Two joints on each winch's gear case must be kept oil-tight, so we need 800 of these a year. At each one, a flat flange is bolted to the end of an iron tube 120 mm across. The tube's bore is 80 mm. A 79.96 mm spigot on the flange enters the bore and presses on a bearing, so whatever lies in the joint also changes the bearing's float. That float is set with shims in steps of about 0.1 mm, and it must not drift afterwards. Six M10 screws pass through the joint on a 100 mm circle. The oil is a heavy gear oil at up to 0.3 bar.

The joint needs something that seals turned faces but hardly creeps, because its thickness is part of the bearing setting. I choose oil-proof fibre card, 0.5 mm as squeezed. A thick soft gasket would settle and let the float change. Flat card can be laser cut without tooling.

The outside is 120, flush with the tube. The bore is 81, so the card can't be caught by the spigot as it enters. Six 11 mm holes clear the M10 screws. That leaves 4.5 mm of card outside each hole and 4 mm inside, enough to handle without tearing and to seal round the screws. The shape is the same from both sides, so it can't be fitted wrongly.

The part in CadQuery (millimetres):

```python
"""Tube gasket."""

import cadquery as cq

GASKET_T = 0.5  # as squeezed
CLEAR = {6: 6.6, 8: 9, 10: 11, 16: 17.5}
BEARING_D = 80
TUBE_D = 120
TUBE_BOLT_R = 50
outside = TUBE_D
inside = BEARING_D + 1
bolt_r = TUBE_BOLT_R
count = 6
hole = CLEAR[10]

gasket = (
    cq.Workplane("XY")
    .circle(outside / 2)
    .circle(inside / 2)
    .polarArray(bolt_r, 0, 360, count)
    .circle(hole / 2)
    .extrude(GASKET_T)
)

result = gasket
```
